A plastic fibre tray, 2 mm thick in the floor, carries a row of twelve LC adapters across its width. Alone, the floor would sag onto the tray below. This part holds the adapters in line and stiffens the floor.

Datum: the tray's middle and its underside.
- Adapters clip into cut-outs of 26 × 9.5 mm, centred 6.65 mm up, in two groups of six at 28 mm pitch. The groups are centred at ±88 mm.
- The floor has a slot 1.9 mm wide from 1.5 to 174.3 mm on each side; a 3 mm bridge is left in the middle.
- Tray cheeks stand at ±178.8 mm.
- The next tray's underside is 14 mm up.
- Load: about 4 N of adapters and plugs, spread along the row.
- Dry room; visible when the tray is open.
- Quantity: 48,000 a year.

Height is what stiffens a beam, and there are only 14 mm. The plate therefore stands on edge and uses the floor's thickness as well: it drops through the slot to the tray's underside and ends 13 mm up, 1 mm below the next tray.

Twelve cut-outs leave little metal: 1.9 mm below them, 1.6 mm above and 2 mm between. S355 steel, 1.5 mm thick, keeps such webs from bending when adapters are clipped in. Under 4 N the two long webs let the row sag by less than 0.1 mm in bending; the give of the webs round the cut-outs adds up to as much again.

The ends are low tabs, from 2 to 6 mm up. They rest on the floor beyond the slot and stop 0.8 mm short of the cheeks. A notch in the lower edge straddles the bridge.

At 48,000 a year it is stamped and zinc plated. Every other cut-out is pierced at each of two stations, because a 2 mm wall between die openings would break. A 4 mm hole in the middle is the pilot.

The part in OpenSCAD (millimetres):

```openscad
// Adapter plate. Holds the adapters and is the tray's cross beam; its low ends stand on the floor. The round hole is the die's pilot.
// Drawn lying flat: y is up in the tray, from its underside at y = 0, and x = 0 is the tray's middle.

$fn = 96;

THIN = 1.5;
PLAY = 0.3;
FLOOR = 2;
FLAP_W = 356;
QUAD_H = 9.3;
CUTOUT = [26, 9.5];
QUADS = 6;
QUAD_PITCH = 28;
BLOCK_X = 88;
PLATE_W = 348;
PLATE_H = 13;
PLATE_END = [FLAP_W, 6];
BRIDGE = 3;
eps = 0.01;

// A rectangle between four lines.
module patch(x0, x1, y0, y1) {
    translate([x0, y0])
        square([x1 - x0, y1 - y0]);
}

module openings() {
    translate([0, FLOOR + QUAD_H / 2]) {
        circle(r = 2);
        for (block = [-BLOCK_X, BLOCK_X], i = [0 : QUADS - 1])
            translate([block + (i - (QUADS - 1) / 2) * QUAD_PITCH, 0])
                square(CUTOUT, center = true);
    }
}

module plate() {
    linear_extrude(height = THIN)
        difference() {
            union() {
                patch(-PLATE_W / 2, PLATE_W / 2, 0, PLATE_H);
                patch(-PLATE_END[0] / 2, PLATE_END[0] / 2, FLOOR, PLATE_END[1]);
            }
            patch(-BRIDGE / 2 - 0.5, BRIDGE / 2 + 0.5, -eps, FLOOR + PLAY);
            openings();
        }
}

plate();
```
